Between a joint's output flange and its swinging link, this piece holds the inner race of the output bearing. Heights run outward from the link's face, at 0.

- The flange's 70 mm face lies at 4 mm; the race around it stands 0.02 mm proud, and its face reaches to about 84 mm diameter.
- The flange's pilot, 39.98 mm across, passes through and centres the link.
- On a 56 mm circle pass eight M4 link screws from 0° and two 4 mm dowels at 67.5° and 247.5°.
- The flange has four M3 threads on the same circle, from 22.5° in steps of 90°.
- A fixed ring with an 85 mm bore surrounds the space.
- The link must lie flat; 52 N·m passes between link and flange here, and 140 N·m in a blow at an end stop.
- Needed: 200 a year.

The gap sets the thickness: 4 mm, so that the ring goes solid on the flange after nipping the race by 0.02 mm. The link screws' preload then goes into the flange and not into the bearing.

It is turned and parted from 7075-T6 bar, faced, and drilled in a jig. An outside diameter of 78 mm reaches 4 mm over the race all round and stays 3.5 mm clear of the fixed ring. The 40.2 mm bore clears the pilot, so this piece does not compete with the link for centring.

Link screws and dowels pass through 4.5 mm holes for the same reason. Torque crosses by friction on the two flat faces, and in a blow at a stop the dowels can help. Four countersunk M3 screws hold the race until the link is fitted. Their heads sink in and leave about 2.3 mm of metal below the cone.

The model, in OpenSCAD:

```openscad
// Inner clamp ring.

$fn = 96;
eps = 0.01;

CLEAR_3 = 3.4;  // ISO 273 medium
CLEAR_4 = 4.5;
SINK = 2.24;  // ISO 10642 head over thread diameter
LEAD = 0.4;  // lead-in chamfer
ROLLER_Z = 4;
CLAMP_D = 78;
CLAMP_SCREWS = 4;
CLAMP_TURN = 22.5;
OUTPUT_PCD = 56;
OUTPUT_SCREWS = 8;
OUTPUT_DOWEL_TURN = 67.5;
PILOT_D = 40;

module polar(pcd, count, start = 0) {
    for (k = [0 : count - 1])
        rotate([0, 0, start + 360 * k / count])
            translate([pcd / 2, 0, 0])
                children();
}

module drill(d, z0, z1) {
    translate([0, 0, z0 - eps])
        cylinder(d = d, h = z1 - z0 + 2 * eps);
}

// A screw hole with its 90 degree countersink in the face at z = 0.
module countersink(d, clear, depth) {
    head_r = SINK * d / 2;
    drill(clear, 0, depth);
    translate([0, 0, -eps])
        cylinder(r1 = head_r + eps, r2 = 0, h = head_r + eps);
}

// A turned ring with all four edges broken by c.
module chamfered_ring(r_in, r_out, h, c) {
    rotate_extrude($fn = 192)
        polygon([
            [r_in + c, 0], [r_out - c, 0],
            [r_out, c], [r_out, h - c],
            [r_out - c, h], [r_in + c, h],
            [r_in, h - c], [r_in, c]
        ]);
}

difference() {
    chamfered_ring(PILOT_D / 2 + 0.1, CLAMP_D / 2, ROLLER_Z, LEAD);

    // the link's screws and dowels pass clear
    polar(OUTPUT_PCD, OUTPUT_SCREWS)
        drill(CLEAR_4, 0, ROLLER_Z);
    polar(OUTPUT_PCD, 2, OUTPUT_DOWEL_TURN)
        drill(CLEAR_4, 0, ROLLER_Z);

    polar(OUTPUT_PCD, CLAMP_SCREWS, CLAMP_TURN)
        countersink(3, CLEAR_3, ROLLER_Z);
}
```
